We need the moving table of an air slide with 20 mm stroke toward -x. Datum, retracted: body front x 0, centre line y 0, base z 0.

- Tool on top, z 60: M6 at x 14 and 54, y ±20; 12 mm sleeves at the same x, y 0.
- Two guide rails, 10 x 16, x 13 to 87, tops z 50, y 12 to 22 each side; M3 threads at x 20, 40, 60, 80, y ±16. The far (+y) rail needs 400 N inward at three points.
- Front plate at x -3.5: M5 at y ±41.5, z 53 and y ±28, z 42; 4 mm dowels at y ±41.5, z 42.
- Cup, 15.5 shank, seated at x 50, y -41.5, z 47; fixed lug behind it from x 56, y beyond -31.5.
- M16x1 stop carried at y 41.5, z 47, nose x 51.8. It meets a cup in a fixed block: x 13 to 28, y beyond 31.5, top z 56.5. The cup's flange, 18 across, stands out to x 30.5.
- Body below: top z 34.5, lower at the rails. Its M6 mounting screws, x 27 and 67, y 0, go in from above through the table, heads 10 across.

Stops: 2.5 kN, 2.4 mm overtravel. Tool: 1,110 N. Yearly: 1,500.

The rail channel and the shallow band on top run the full length, so the table is sawn from its own 6063-T6 extrusion, then milled and anodised.

The channel's near wall, at y -22, is the datum for the guide. The far wall stands back to y 22.3, and three M5 set screws through it press the far rail in. Ten millimetres of metal over the channel takes the rail screws' counterbores and the 8 mm deep tool threads, whose drill points just break into the channel.

Both rear corners are cut away for the stops: to x 50 on the near side, where the cup is pressed in, and to x 72 on the far side, where the M16x1 thread runs through to a pocket. That pocket lets the fixed block pass under the table's edge, overtravel included. Its ceiling is 1 mm above the block and leaves a skin of 2.5 mm, so no tool thread is placed there.

The rear sleeve seat is oblong, 13 x 12 mm, so two sleeves can't bind.

CAD program (FreeCAD, mm):

```python
"""Table."""

import math
import FreeCAD as App
import Part
from FreeCAD import Vector

G18 = 9.728  # G1/8 to ISO 228, 28 threads an inch
STOP_THREAD = 16  # M16x1
PITCH = {3: 0.5, 4: 0.7, 5: 0.8, 6: 1, 8: 1.25, G18: 0.907, STOP_THREAD: 1}
TAP_DRILL = {3: 2.5, 4: 3.3, 5: 4.2, 6: 5, 8: 6.8, G18: 8.8, STOP_THREAD: 15}
CLEAR = {3: 3.4, 4: 4.5, 5: 5.5, 6: 6.6}
COUNTERBORE = {3: (6, 3.5), 4: (8, 4.5), 5: (9.5, 5.5)}  # across and deep, for socket cap screws
RUN_OUT = 2  # pitches of drilled hole under a blind thread
POINT = 140  # drill point
LEAD = 0.3  # chamfer at the mouth of a hole
EDGE_BREAK = 0.3
SEAT_D, SEAT_DEEP = 12, 2.6  # H7, for 12 x 5 centring sleeves; the depth counts from the mounting face
ACCESS_D = 11
LENGTH, WIDTH, HEIGHT = 93, 104, 60
SIDE = WIDTH / 2
LUG_L = 18
MOUNT_X = (27, 67)
GAP = 3.5  # from front plate to body
TABLE_X0, TABLE_X1, TABLE_Z = -GAP, LENGTH - GAP, 36
TABLE_CHAMFER = 2
BAND_Y, BAND_DEEP, BAND_RAMP = 12, 0.5, 1
TABLE_SEAT_DEEP, SEAT_SLOT_L = SEAT_DEEP - BAND_DEEP, 13  # the rear seat is oblong, so that two sleeves never bind
NEAR_SHOULDER, FAR_SHOULDER = 50, 72
TAIL_Y = 25
TAIL_FOOT_Y, TAIL_KNEE_Z = 28.5, 47  # the tail widens downward
TAIL_LEAN = (TAIL_FOOT_Y - TAIL_Y) / (HEIGHT - TAIL_KNEE_Z)
TOOL_X, TOOL_Y, TOOL_DEEP = (14, 54), 20, 8  # M6 on a 40 x 40 grid
POCKET_X0, POCKET_X1, POCKET_Y, POCKET_Z, POCKET_R = 7.5, 55, 30.5, 57.5, 5.5  # clears the fixed block at full overtravel either way
YOKE_SCREWS = ((-41.5, 53), (-28, 42), (28, 42), (41.5, 53))  # y, z
YOKE_THREAD = 11
DOWELS = ((-41.5, 42), (41.5, 42))
DOWEL_D = 4
DOWEL_DEEP = 7
ROW_Y = 11.25
RAIL_GAP = 1.5
OUTER_W = 10
OUTER_SCREW_X, OUTER_SCREW_Y, OUTER_SCREWS, OUTER_PITCH = 20, 16, 4, 20
OUTER_Y = ROW_Y + (RAIL_GAP + OUTER_W) / 2
CHANNEL_Y, CHANNEL_Z = OUTER_Y + OUTER_W / 2, 50  # the near wall is the guide's datum
GIB_WALL_Y = CHANNEL_Y + 0.3  # the far wall stands back, and three set screws press its rail in
GIB_X = (20, 45, 80)
GIB_Z = 41
STOP_Y, STOP_Z = 41.5, 47
CUP_D = 15.5
CUP_HOLE_DEEP = 11
BOTH = (-1, 1)


def mirrored(half):
    """An outline from its +y half."""
    return [*half, *[(-y, z) for y, z in reversed(half) if y]]


def outline(points):
    return Part.Face(Part.makePolygon([*points, points[0]]))


def half_section(points):
    """The (radius, z) outline of a round piece, to be revolved about z."""
    return outline([Vector(r, 0, z) for r, z in points])


def point_length(d):
    return d / 2 / math.tan(math.radians(POINT / 2))


def drilled_depth(thread, deep):
    return deep + RUN_OUT * PITCH[thread]


def hole_form(*steps, lead=LEAD, point=True):
    """A hole down from z = 0 through steps of (diameter, depth), with a chamfered mouth and the drill's point."""
    mouth, (last_d, last_deep) = steps[0][0] / 2, steps[-1]
    points, top = [(0, 0), *([(mouth + lead, 0)] if lead else [])], lead
    for d, deep in steps:
        points += [(d / 2, -top), *([(d / 2, -deep)] if deep > top else [])]
        top = deep
    profile = half_section([*points, (0, -last_deep - point * point_length(last_d))])
    return profile.revolve(Vector(0, 0, 0), Vector(0, 0, 1), 360)


def tapped(thread, deep):
    return hole_form((thread, deep), (TAP_DRILL[thread], drilled_depth(thread, deep)))


def through(d, deep):
    return hole_form((d, deep), point=False)


def counterbored(screw, deep, lead=0):
    return hole_form(COUNTERBORE[screw], (CLEAR[screw], deep), lead=lead, point=False)


def centring_seat(deep=SEAT_DEEP):
    return hole_form((SEAT_D, deep), (ACCESS_D, deep))


def placed(form, way, *points):
    """Copies of a hole form on a face that looks along way."""
    turn = App.Rotation(Vector(0, 0, 1), way)
    return [form.transformed(App.Placement(Vector(*p), turn).toMatrix()) for p in points]


FRONT = Vector(-1, 0, 0)
REAR = Vector(1, 0, 0)
FAR = Vector(0, 1, 0)
UP = Vector(0, 0, 1)


def rail_screw_places():
    return [(OUTER_SCREW_X + k * OUTER_PITCH, side * OUTER_SCREW_Y) for side in BOTH for k in range(OUTER_SCREWS)]


def gib_places():
    """The mouths of the set screws' holes: in the pocket's wall, and in the tail's flank."""
    return [(x, POCKET_Y if x < POCKET_X1 else TAIL_FOOT_Y, GIB_Z) for x in GIB_X]


# extruded section: rail channel below, shallow band on top
section = [(GIB_WALL_Y, CHANNEL_Z), (GIB_WALL_Y, TABLE_Z),
           *mirrored([(SIDE, TABLE_Z), (SIDE, HEIGHT - TABLE_CHAMFER), (SIDE - TABLE_CHAMFER, HEIGHT),
                      (BAND_Y, HEIGHT), (BAND_Y - BAND_RAMP, HEIGHT - BAND_DEEP)]),
           (-CHANNEL_Y, TABLE_Z), (-CHANNEL_Y, CHANNEL_Z)]
table = outline([Vector(TABLE_X0, y, z) for y, z in section]).extrude(Vector(LENGTH, 0, 0))

# both rear corners are cut back for the stops
for side, shoulder in ((-1, NEAR_SHOULDER), (1, FAR_SHOULDER)):
    drop = EDGE_BREAK / (1 - TAIL_LEAN)
    corner = [(TAIL_Y - EDGE_BREAK, HEIGHT), (TAIL_Y + TAIL_LEAN * drop, HEIGHT - drop), (TAIL_FOOT_Y, TAIL_KNEE_Z), (TAIL_FOOT_Y, TABLE_Z), (SIDE, TABLE_Z), (SIDE, HEIGHT)]
    face = outline([Vector(shoulder, side * y, z) for y, z in corner])
    table = table.cut(face.extrude(Vector(TABLE_X1 - shoulder, 0, 0)))

# pocket under the far edge, over the body's stop block
pocket = Part.makeBox(POCKET_X1 - POCKET_X0, SIDE, POCKET_Z - TABLE_Z, Vector(POCKET_X0, POCKET_Y, TABLE_Z))
pocket = pocket.makeFillet(POCKET_R, [e for e in pocket.Edges if e.BoundBox.ZLength > 1])
table = table.cut(pocket)
table = table.cut(placed(through(STOP_THREAD, LUG_L + POCKET_R), REAR, (FAR_SHOULDER, STOP_Y, STOP_Z)))
cup_hole = hole_form((CUP_D, CUP_HOLE_DEEP), (CUP_D - 0.5, CUP_HOLE_DEEP + 1))
table = table.cut(placed(cup_hole, REAR, (NEAR_SHOULDER, -STOP_Y, STOP_Z)))
table = table.cut(placed(through(5, POCKET_Y - CHANNEL_Y), FAR, *gib_places()))

# tool face
table = table.cut(placed(tapped(6, TOOL_DEEP), UP, *[(x, side * TOOL_Y, HEIGHT) for x in TOOL_X for side in BOTH]))
band_z = HEIGHT - BAND_DEEP
table = table.cut(placed(centring_seat(TABLE_SEAT_DEEP), UP, (TOOL_X[0], 0, band_z)))
slot_r = SEAT_D / 2
slot_x0 = TOOL_X[1] - (SEAT_SLOT_L - SEAT_D) / 2
slot_x1 = TOOL_X[1] + (SEAT_SLOT_L - SEAT_D) / 2
slot = Part.Wire([
    Part.LineSegment(Vector(slot_x0, -slot_r, band_z), Vector(slot_x1, -slot_r, band_z)).toShape(),
    Part.Arc(Vector(slot_x1, -slot_r, band_z), Vector(slot_x1 + slot_r, 0, band_z), Vector(slot_x1, slot_r, band_z)).toShape(),
    Part.LineSegment(Vector(slot_x1, slot_r, band_z), Vector(slot_x0, slot_r, band_z)).toShape(),
    Part.Arc(Vector(slot_x0, slot_r, band_z), Vector(slot_x0 - slot_r, 0, band_z), Vector(slot_x0, -slot_r, band_z)).toShape(),
])
table = table.cut(Part.Face(slot).extrude(Vector(0, 0, -TABLE_SEAT_DEEP)))
slot_centre = Vector(TOOL_X[1], 0, band_z)
slot_mouth = [e for e in table.Edges
              if abs(e.CenterOfMass.z - band_z) < 0.01 and (e.CenterOfMass - slot_centre).Length < SEAT_SLOT_L / 2]
table = table.makeChamfer(LEAD, slot_mouth)
table = table.cut(placed(hole_form((ACCESS_D, TABLE_SEAT_DEEP), lead=0), UP, (TOOL_X[1], 0, band_z)))
table = table.cut(placed(through(ACCESS_D, HEIGHT - CHANNEL_Z), UP, *[(x, 0, band_z) for x in MOUNT_X]))
table = table.cut(placed(counterbored(3, HEIGHT - CHANNEL_Z), UP, *[(x, y, HEIGHT) for x, y in rail_screw_places()]))

# front face: threads and dowel holes for the front plate
table = table.cut(placed(tapped(5, YOKE_THREAD), FRONT, *[(TABLE_X0, y, z) for y, z in YOKE_SCREWS]))
dowel_hole = hole_form((DOWEL_D, DOWEL_DEEP), (DOWEL_D - 0.2, DOWEL_DEEP + 1))
table = table.cut(placed(dowel_hole, FRONT, *[(TABLE_X0, y, z) for y, z in DOWELS]))

result = table.removeSplitter()
Part.show(result)
```
